- Links a powered arm to a fabric band round the thigh. The arm's end crosses behind the leg and draws the band rearward.
- Datum: the thigh's axis, upright, and the arm's level.
- Band: outer radius 74 mm, 90 mm high, sewn on; an M5 screw also comes through it from inside, 33 mm above the arm's level.
- Arm: a painted 19 mm tube, level and crosswise, its axis 88.3 mm behind the thigh's axis. An upright pin of 5 × 26 mm goes through it, straight behind the thigh's axis; the tube ends 24 mm past the pin, toward the other leg.
- The cuff must rock ±15° about the tube and stop there, and must not slide along it.
- Pull: 74 N held, 130 N for seconds, thousands of times a week.
- Sweat, dirt, no greasing.
- 300 a year, the same for both legs.

One sintered PA12 piece combines a curved plate, a sleeve and the stops, which would need slides in a mould. Nylon runs on the painted tube without grease.

- **Plate:** 3.5 mm thick, curved to the band's 74 mm radius, 65.5 mm wide and as high as the band. 22 stitch holes of 2 mm lie 4 mm from its edges; at 130 N each takes about 6 N, even without the screw. A flat seat round the 5.5 mm hole receives the M5 nut.
- **Sleeve:** 44 mm long, bored 19.3 mm for the 19 mm tube, 25.5 mm outside. Gussets at both ends spread its pull into the plate.
- **Stops:** the pin stands out of the tube into slots through the sleeve's wall. They are shaped for the pin at −15°, 0 and +15°, so their ends limit the rocking. Along the tube they leave 0.3 mm, which keeps the saddle in place.

The plate is symmetrical left to right, so one piece fits either leg.

The part in OpenSCAD (millimetres):

```openscad
// Thigh saddle. Lies behind the thigh and rocks on the arm's end, as far as its slots let the pin go.

$fn = 96;

SWIVEL = 15;  // each cuff, either way
SIDES = [-1, 1];
TUBE_D = 19;
ARM_ANGLE = 75;
ARM_OUT = 145;
ARM_DOWN = 200;
CUFF_R = 70;
BAND_T = 4;
BAND_W = 90;
SADDLE_T = 3.5;
SADDLE_ANGLE = 25;
SLEEVE_D = 25.5;
SLEEVE_L = 44;
SLEEVE_PLAY = 0.3;
SWIVEL_PIN = [5, 26];
BAND_SCREW_Z = 33;
BAND_SEAT = 3.5;
STITCH_D = 2;
SADDLE_STITCH_EDGE = 4;
SCREW_CLEAR = 5.5;

ARM_TIP_X = ARM_OUT * sin(ARM_ANGLE) - ARM_DOWN * cos(ARM_ANGLE);
BAND_R = CUFF_R + BAND_T;

half = (BAND_R + SADDLE_T) * sin(SADDLE_ANGLE);
corner = 14;
pin = SWIVEL_PIN[0];
across = half - SADDLE_STITCH_EDGE;
up = BAND_W / 2 - SADDLE_STITCH_EDGE;
stitches = [
    for (y = [-19, -9, 9, 19], side = SIDES) [y, side * up],
    for (side = SIDES, z = [-30:10:30]) [side * across, z]
];
band_fn = 360;
eps = 0.1;

// A cylinder along x, from x0 to x1, at a place [y, z].
module rod_x(d, x0, x1, at) {
    translate([x0, at[0], at[1]])
        rotate([90, 0, 90])
            cylinder(d = d, h = x1 - x0);
}

// A cylinder along y, centred on the arm's end.
module rod_y(d, length) {
    translate([ARM_TIP_X, 0, 0])
        rotate([90, 0, 0])
            cylinder(d = d, h = length, center = true);
}

module shell() {
    intersection() {
        cylinder(r = BAND_R + SADDLE_T, h = BAND_W + 2, center = true, $fn = band_fn);
        rotate([90, 0, 90])
            linear_extrude(BAND_R + 10)
                offset(r = corner)
                    square([2 * (half - corner), BAND_W - 2 * corner], center = true);
    }
}

module gussets() {
    for (y = [-SLEEVE_L / 2, SLEEVE_L / 2 - 5])
        rotate([90, 0, 0])
            translate([0, 0, y])
                linear_extrude(5)
                    polygon([
                        [BAND_R - 3, -30],
                        [ARM_TIP_X, -SLEEVE_D / 2 + 1],
                        [ARM_TIP_X, SLEEVE_D / 2 - 1],
                        [BAND_R - 3, 30]
                    ]);
}

difference() {
    union() {
        shell();
        rod_y(SLEEVE_D, SLEEVE_L);
        gussets();
        translate([BAND_R - 5, -SLEEVE_L / 2, -9])
            cube([ARM_TIP_X - 6 - (BAND_R - 5), SLEEVE_L, 18]);
        rod_x(13, BAND_R - 2, BAND_R + BAND_SEAT, [0, BAND_SCREW_Z]);
    }
    cylinder(r = BAND_R, h = 2 * BAND_W, center = true, $fn = band_fn);
    rod_x(SCREW_CLEAR, BAND_R - 2, BAND_R + BAND_SEAT + eps, [0, BAND_SCREW_Z]);
    for (at = stitches)
        rod_x(STITCH_D, 0, BAND_R + SADDLE_T, at);
    rod_y(TUBE_D + SLEEVE_PLAY, SLEEVE_L + 2 * eps);
    for (angle = [-SWIVEL, 0, SWIVEL])
        translate([ARM_TIP_X, 0, 0])
            rotate([0, angle, 0])
                cube([pin + 0.04, pin + 0.3, SWIVEL_PIN[1] + 2], center = true);
}
```
